This upright wall is the rear of a fixture on which wiring is assembled. Positions are x from its left edge and z from the fixture's floor, in mm.

- It is welded along the floor, from x 0 to 612, and at the left edge to a side wall 546 high.
- Two bolted lugs carry the work: M10 pairs, 38 apart, centred at (42, 486) and (482, 413).
- Five harness plugs, each on one M4 screw: (527, 338), (548, 431), (544, 211), (521, 492), (638, 374).
- An 18 mm eye at (578, 484).
- A 30 mm square tube, running front to rear, needs support on its left face at x 737, z 138.
- Load: 30 kg on the two lugs, about 640 high, with stops at 0.16 g.
- Hands reach over the rim.
- 200 a year.

Everything lies in one plane, so a single flat plate does it, laser-cut from 4 mm S235 and welded in place.

A stop pushes the lugs with 30 kg × 1.55 m/s² = 47 N at 640 mm, or 30 N m. Over the 612 mm weld line, 4 mm plate sees 18 MPa, even without help from the side wall. The M4 threads for the plugs also get 4 mm of depth.

The rim follows what it carries. It is highest at the left, 556 mm, above the first lug and the side wall's end. At the right it rises round the eye. A tab 26 mm high reaches out to x = 648 for the fifth plug, so the whole plate needn't be wider.

A tongue, 30 mm high and 125 mm long, runs out at z = 138 to meet the tube's face. The upper corners are rounded to 8 mm for the hands, and so are the tab's four: left square, its two outer ones would stick out 36 mm from the plate's side, where hands pass. Rounding the outline still leaves the laser-cut edges sharp, so after cutting, the edges that hands meet are broken by 0.3 mm, before coating. The lugs' holes are 11 mm.

The part in build123d (millimetres):

```python
"""Fixture back, seen from the front: y points up, the left edge is x = -322 and the fixture's floor y = 484."""

from build123d import *

STROKE = 60
SLEW_BEARING = (90, 210, 25, 147.5, 12, 112, 187, 8, 8.6)
TABLE_Z = 177
TABLE_T = 20
RING_Z = TABLE_Z + TABLE_T + SLEW_BEARING[2]
RING_T = 12.5
SKIRT_T = 1.5
DECK_T = 20
DECK_Z = RING_Z + RING_T + SKIRT_T
PAD_T = 4
DECK_TOP = DECK_Z + DECK_T + PAD_T + STROKE
TUBE = 40
BED_TUBE = 30
FRAME_Z = DECK_TOP
BED_TOP = FRAME_Z + TUBE + BED_TUBE
STOOL_H = 82
CAP_T = 8
SHEET_T, FIXTURE_Z = 4, BED_TOP + STOOL_H + CAP_T
FIXTURE_X = (-322, 340)
REAR_RIM = [(290, 845), (326, 845), (326, 871), (290, 871), (290, 965), (276, 992), (236, 992), (216, 960), (200, 1000), (-322, 1040)]
REAR_EYE_D = 18
REAR_EYE = (256, 968)
LUG_BOLTS = 38
SHORT_LUG, LONG_LUG = (970, 195), (897, 250)  # height of the bolts, and from there to the top
REAR_LUG_X = (-280, 160)
HOUSING_X = (35, 450)
ARM_X = HOUSING_X[1] - 20
ARM_Z = 622
HARNESS_AT = [(205, 822, 55), (226, 915, -50), (222, 695, 0), (199, 976, -30), (316, 858, 90)]
CLEAR = {3: 3.4, 4: 4.5, 5: 5.5, 6: 6.6, 8: 9, 10: 11}
SIDES = (1, -1)


def lug_bolts(places):
    """Bolt holes of a short and a long lug in a fixture plate."""
    return [(x + side * LUG_BOLTS / 2, lug[0]) for x, lug in zip(places, (SHORT_LUG, LONG_LUG)) for side in SIDES]


def make_fixture_plate(rim, holes):
    with BuildPart() as plate:
        with BuildSketch() as outline:
            Polygon((FIXTURE_X[0], FIXTURE_Z + SHEET_T), (rim[0][0], FIXTURE_Z + SHEET_T), *rim, align=None)
            fillet(outline.vertices().filter_by_position(Axis.Y, 840, 1200), 8)  # the rim's corners and the tab's, for the hands
            for points, size in holes:
                with Locations(*points):
                    Circle(size / 2, mode=Mode.SUBTRACT)
        extrude(amount=SHEET_T)
    return plate.part


with BuildPart() as plate:
    add(make_fixture_plate(REAR_RIM, [([REAR_EYE], REAR_EYE_D), (lug_bolts(REAR_LUG_X), CLEAR[10]), ([at[:2] for at in HARNESS_AT], 4)]))
    with Locations((ARM_X - BED_TUBE / 2, ARM_Z)):  # a tongue carries the arm's far end
        Box(ARM_X - BED_TUBE / 2 - REAR_RIM[0][0], BED_TUBE, SHEET_T, align=(Align.MAX, Align.CENTER, Align.MIN))

result = plate.part
```
